- Inner frame of a toy's battery box: six AA cells in series, 49.2 to 50.5 mm long and up to 14.5 mm thick. 50,000 a year.
- Datum: middle of the box's underside; x lengthwise, z up.
- Shell over it: inside 59.2 mm long at the bottom, narrowing 0.5° a side; ceiling at z 54.6, with the switch's slider under it down to z 53.15. Screws 2.2 x 6.5 enter lengthwise at z 50.7, heads seated at x ±29 in bosses that reach in to x ±27.8.
- Two covers, inner faces at y ±15.2 and z 1.2 with a 3.8 mm radius between, lower edges at y ±2.4, slide up. Each has a 0.6 mm bead, 12 mm long, at z 46.9, x 3.5 (far side -3.5), to click home, and to let go at 10 to 15 N.
- Seven 0.2 mm strip contacts press each cell end with 3 N. Leaves are 3.8 mm wide; their 1.7 mm root holes lie 7.3 mm above or below the cell's axis.
- Board: 1 mm thick, 25 mm wide, from x -20.5 to 28.8; underside z 47.4; 2 mm holes at x -15 and 18, y ±9.5. A notch 7.8 mm wide, from x 20.5 to the board's end, lets a post through.

Three cells lie on each side of a 1 mm partition, under a deck that carries the board. The end plates stand 50.9 mm apart, 0.4 mm more than the longest cell.

Six leaves push on each end with 6 x 3 = 18 N. The plates are 1.4 mm thick and are tied by partition, deck and rim. The leaves reach in through windows 4.1 mm wide. A cell's nub is about 5 mm, so a dropped cell stops on the plate and cannot crush a leaf.

The contacts lie outside the plates in a tray, whose rim keeps the shell off them. Eight 1.6 mm pegs pass through their holes and are melted to 3 mm heads, which needs no screws or glue.

On the deck are four shouldered pegs for the board, two posts with 1.7 mm pilot holes for the screws, and a ramped nose for each cover's bead. A 4.6 mm spine fills the gap between the covers below.

Neighbouring cells face opposite ways, and a plain partition would not show which way round each cell goes. The leaves also make contact with a reversed cell, which the other five then charge, so that it can leak or burst. So the partition has a + and a - for each cell, 3 mm across, toward the cell's ends at x ±17: that is within x ±20, where the shell's side openings show them. They are sunk: the cells slide up along the partition with about 0.2 mm to spare, and would jam on raised marks. Marks 0.2 mm deep in both faces leave 1 - 2 x 0.2 = 0.6 mm of wall. On the side of negative y the + is at the +x end for the top and bottom cells and at the -x end for the middle one; on the other side it is the reverse. The marks only tell: a cell can still be put in the wrong way round.

All this is one ABS injection moulding, with a mould half for each side's cells, and slides for the ends and the top.

CAD program (CadQuery, mm):

```python
"""Cell frame. The origin is the middle of the box, 28 mm above the middle of its underside; z is up."""

import math
import cadquery as cq

ON_BASE = (True, True, False)
DRAFT = 0.5
LEAN = math.tan(math.radians(DRAFT))
LEAD_IN = 0.3
PITCH = 8
GAP = 0.2  # between neighbouring pieces
BOX_L = 62
BOX_W = 32.8
BOX_H = 56
BOX_WALL = 1.4
COVER_T = 1.2
DOOR_X = (-20.2, 27.2)
SEAM = 0.1
CELL_Y, CELL_ROWS = 7.8, (-19.5, -4.9, 9.7)
PARTITION, FRAME_W, END_PLATE = 1, 27.2, 1.4
MARK, MARK_DEPTH, MARK_X = (3, 0.8), 0.2, 17  # a stroke of the cells' + and -; the shell's side openings show them
ROOM_L = 50.9  # between the end plates, which guide the cells and stop them before a leaf yields
PLATE_X = ROOM_L / 2 + END_PLATE
DECK_Z, SPINE_W = (17, 18.2), 4.6
BEAD_H, BEAD_RAMP, BEAD_L, BEAD_Z = 0.6, 35, 12, 18.9  # a cover's detent: height, degrees of its ramp to the slide, length, crest
BEAD_BACK = BEAD_H / math.tan(math.radians(BEAD_RAMP))
SCREW_Z = 22.7
POST_X = (21, 27.8)
POST_W = 4.4
PILOT_D, PILOT_L = 1.7, 5.8
STRIP_T = 0.2
LEAF_W = 3.8  # its window is narrower than a cell's nub
LEAF_SPAN = 12.5  # from the pad's middle to the end of a leaf's window
PAD_L = 3
STAKE_D = 1.6
STAKE_HEAD = (3, 0.8)
BOARD_W = 25
BOARD_Z = 19.4
BOARD_T = 1
BOARD_PEGS, BOARD_PEG_D = [(x, y) for x in (-15, 18) for y in (-9.5, 9.5)], 2
SIDES = (-1, 1)


def turned(*outline):
    """A solid about z from its outline in (radius, z)."""
    return cq.Workplane("XZ").polyline(outline).close().revolve(360, (0, 0, 0), (0, 1, 0))


def end_wall(z):
    """Inner face of the shell's end walls, which lean for draft."""
    return BOX_L / 2 - BOX_WALL - (z + BOX_H / 2) * LEAN


def contact_place(end, y, z):
    """A contact lies on the outside of an end plate, with its x upward; its leaves reach through windows to the cells."""
    return cq.Location(cq.Plane((end * (PLATE_X + STRIP_T), y, z), (0, 0, 1), (-end, 0, 0)))


BRIDGES = [contact_place(end, s * CELL_Y, sum(rows) / 2) for end, rows in ((-1, CELL_ROWS[1:]), (1, CELL_ROWS[:2])) for s in SIDES]
LINK = contact_place(-1, 0, sum(CELL_ROWS[:2]) / 2)
TERMINAL_Z = CELL_ROWS[2] + (CELL_ROWS[2] - CELL_ROWS[1]) / 2
TERMINALS = [contact_place(1, s * CELL_Y, TERMINAL_Z) for s in SIDES]
SINGLE_LEAVES = [*TERMINALS, *[LINK * cq.Location((0, s * CELL_Y, 0)) for s in SIDES]]


def cell_rooms():
    """The room for three cells on each side of the partition, with a lead-in at its lower and outer edges."""
    end, floor, flare = ROOM_L / 2, COVER_T + SEAM - BOX_H / 2, 0.5
    half = [(end + flare, -BOX_H), (end + flare, floor), (end, floor + 1), (end, DECK_Z[0])]
    # the draft widens the room by this much at its outer end, square to each face
    grow = FRAME_W * LEAN
    rise = grow * (math.hypot(flare, 1) - 1) / flare
    wide = [(x + grow, z + dz) for (x, z), dz in zip(half, (-grow, rise, rise, grow))]
    rooms = (
        cq.Workplane("XZ", origin=(0, -PARTITION / 2, 0))
        .polyline(half + [(-x, z) for x, z in reversed(half)])
        .close()
        .workplane(offset=FRAME_W)
        .polyline(wide + [(-x, z) for x, z in reversed(wide)])
        .close()
        .loft(ruled=True)
    )
    x, y, inset = end + flare, -FRAME_W / 2, 1 / math.tan(math.radians(60))
    lead_in = (
        cq.Workplane("XY", origin=(0, 0, floor))
        .polyline([(-x, y), (x, y), (x - inset, y + 1), (inset - x, y + 1)])
        .close()
        .extrude(DECK_Z[0] - floor)
    )
    return rooms.union(lead_in).mirror("XZ", union=True)


def stake(headed):
    """A peg that stands on z = 0, as moulded or with its head melted down on a contact."""
    r, (head, high) = STAKE_D / 2, STAKE_HEAD
    cap = turned((0, STRIP_T), (head / 2, STRIP_T), (head / 2, STRIP_T + high / 2), (r, STRIP_T + high), (0, STRIP_T + high))
    if headed:
        return cq.Workplane("XY").circle(r).extrude(STRIP_T).union(cap)
    top = STRIP_T + cap.val().Volume() / (math.pi * r * r)
    return turned((0, 0), (r, 0), (r, top - 0.15), (r - 0.15, top + 0.03), (0, top + 0.03))


staked = True  # pegs with their heads melted, as finished; False gives them as moulded

floor, deck, corner = COVER_T + SEAM - BOX_H / 2, DECK_Z[1], 2
outer = lambda z: end_wall(z) - SEAM
frame = (
    cq.Workplane("XZ")
    .polyline([(-outer(floor), floor), (outer(floor), floor), (outer(deck), deck), (-outer(deck), deck)])
    .close()
    .extrude(FRAME_W / 2, both=True)
    .faces("<Z")
    .edges("|X")
    .chamfer(corner)
)

# the contacts lie in a tray, whose rim keeps the shell off them
tray = (
    cq.Workplane("XY")
    .box(PITCH, FRAME_W - 2 * PARTITION, BOX_H, centered=ON_BASE)
    .faces("<Z")
    .edges("|X")
    .chamfer(corner - PARTITION / 2)
)
for s in SIDES:
    frame = frame.cut(tray.translate((s * (PLATE_X + PITCH / 2), 0, floor + PARTITION)))

# backs the terminals' heels, and carries the board's end
frame = frame.union(
    cq.Workplane("XY")
    .box(END_PLATE, BOARD_W, BOARD_Z - deck, centered=ON_BASE)
    .translate((PLATE_X - END_PLATE / 2, 0, deck))
)

# for a cover's bead, with a ramp each way
tip, back, z = COVER_T + SEAM - BOX_W / 2, 0.6 - FRAME_W / 2, BEAD_Z - BEAD_BACK
nose = (
    cq.Workplane("YZ", origin=(sum(DOOR_X) / 2, 0, 0))
    .polyline([(tip, z), (tip, z - GAP), (tip + BEAD_H, z - GAP - BEAD_BACK), (back, z - GAP - BEAD_BACK), (back, BEAD_Z), (tip + BEAD_H, BEAD_Z)])
    .close()
    .extrude(BEAD_L / 2, both=True)
)
frame = frame.union(nose).union(nose.rotate((0, 0, 0), (0, 0, 1), 180))

frame = frame.cut(cell_rooms())

for s in SIDES:  # a + and a - for each cell, sunk in its side of the partition so that cells slide past
    marks = (
        cq.Workplane("XZ", origin=(0, s * PARTITION / 2, 0))
        .pushPoints([(x, z) for z in CELL_ROWS for x in (-MARK_X, MARK_X)])
        .rect(*MARK)
        .extrude(s * MARK_DEPTH)
    )
    uprights = (  # the upright stroke makes the +
        cq.Workplane("XZ", origin=(0, s * PARTITION / 2, 0))
        .pushPoints([(-s * (-1) ** row * MARK_X, z) for row, z in enumerate(CELL_ROWS)])
        .rect(*reversed(MARK))
        .extrude(s * MARK_DEPTH)
    )
    frame = frame.cut(marks.union(uprights))

# spine between the covers
frame = frame.union(
    cq.Workplane("XY", origin=(0, 0, -BOX_H / 2)).box(2 * outer(floor), SPINE_W, COVER_T + SEAM, centered=ON_BASE)
)

# a window for each leaf
window = cq.Workplane("XY").box(LEAF_SPAN - PAD_L / 2, LEAF_W + LEAD_IN, 2 * END_PLATE, centered=ON_BASE).val()
for place, ways in [(p, SIDES) for p in BRIDGES] + [(p, (-1,)) for p in SINGLE_LEAVES]:
    for way in ways:
        frame = frame.cut(cq.Workplane(obj=window.moved(place * cq.Location((way * (LEAF_SPAN + PAD_L / 2) / 2, 0, 0)))))

peg = stake(staked).val()
for place in BRIDGES + SINGLE_LEAVES:
    frame = frame.union(cq.Workplane(obj=peg.moved(place * cq.Location((0, 0, STRIP_T), (1, 0, 0), 180))))

post = cq.Workplane("XY").rect(POST_X[1] - POST_X[0], POST_W).extrude(SCREW_Z + POST_W / 2 - deck, taper=DRAFT)
for s in SIDES:
    frame = frame.union(post.translate((s * sum(POST_X) / 2, 0, deck)))

pilot = cq.Workplane("YZ", origin=(POST_X[1] - PILOT_L, 0, SCREW_Z)).circle(PILOT_D / 2).extrude(PILOT_L)
for turn in (0, 180):
    frame = frame.cut(pilot.rotate((0, 0, 0), (0, 0, 1), turn))

r, top = (BOARD_PEG_D - GAP) / 2, BOARD_Z + BOARD_T + 0.8
board_peg = turned((0, deck), (r + 0.6, deck), (r + 0.6, BOARD_Z), (r, BOARD_Z), (r, top - LEAD_IN), (r - LEAD_IN, top), (0, top))
for x, y in BOARD_PEGS:
    frame = frame.union(board_peg.translate((x, y, 0)))

result = frame
```
